Each end of the crusher's shaft carries a spherical roller bearing on a tapered adapter sleeve. A sleeve alone doesn't fix where the bearing sits, so I need a ring that does.

Measure from the end face of the labyrinth ring, which is fixed on the shaft and spans 162 to 177 mm in diameter. The bearing's inner ring must stop 37 mm from that face; its own face spans 187 to 226 mm. The journal between them is 160 mm. The sleeve's tail sticks out of the bearing, back to 24 mm from the datum, and is up to 188.3 mm in diameter. It needs some free length while it is drawn up.

A shaft seal of 180 x 210 mm starts at the datum and lies away from the bearing; its back is open to 186 mm. One end of the shaft floats, which can carry the ring 5 mm toward the seal. The ring turns with the shaft at 530 rpm, in grease, and takes the push of the sleeve's nut. Yearly need: 200.

The ring has to pass the nut's push from the bearing to the labyrinth ring while reaching over the sleeve's tail. That gives a stepped section 37 mm long.

At the bearing end a 192 mm recess clears the tail by 1.9 mm all round. It is 19 mm deep, so 6 mm stays free beyond the tail for drawing up. The 9 mm wall round it ends on the inner ring between 192 and 210 mm, well inside that ring's 226 mm.

At the other end the outside drops to 180 mm for 10 mm. If the shaft floats 5 mm toward the seal, this neck enters the seal's 186 mm opening, and the 210 mm body still stands 5 mm off. A body of full diameter to the end would run into the seal.

The bore is 160.2 mm over 18 mm, so the ring slides on by hand. Nothing rubs on it, so plain C45 needs no hardening. At 200 a year it is turned from sawn rings of hollow bar.

The part in build123d (millimetres):

```python
"""Abutment ring. Sets the bearing's place: it reaches from the inner labyrinth ring over the adapter sleeve's tail to the bearing's inner ring."""

from build123d import *

JOURNAL = 160
BEARING = (180, 320, 86)
HOUSING_W = 160
LIP_SEAL = (180, 210, 15)  # DIN 3760
ABUTMENT, RING_PLAY = (210, 192, 10, 18), 0.2  # stepped ring behind a bearing: outside, recess, length of its neck and of its bore


def outline(corners):
    """A face through corners (u, v) or (u, v, radius)."""
    points = [c[:2] for c in corners]
    if sum(a[0] * b[1] - b[0] * a[1] for a, b in zip(points, points[1:] + points[:1])) < 0:
        points.reverse()
    with BuildSketch() as face:
        Polygon(*points, align=None)
        for u, v, *radius in corners:
            if any(radius):
                fillet(face.vertices().sort_by_distance((u, v, 0))[0], radius[0])
    return face.sketch


def spun(profile):
    """A turned piece about z, from its half section (r, z)."""
    section = outline(profile)
    with BuildPart() as piece:
        with BuildSketch(Plane.XZ):
            add(section)
        revolve(axis=Axis.Z)
    return piece.part


outside, recess, neck, seat = ABUTMENT
bore, land, length = (JOURNAL + RING_PLAY) / 2, LIP_SEAL[0] / 2, (HOUSING_W - BEARING[2]) / 2

result = spun([(bore, 0), (land, 0), (land, neck), (outside / 2, neck), (outside / 2, length), (recess / 2, length), (recess / 2, seat), (bore, seat)])
```
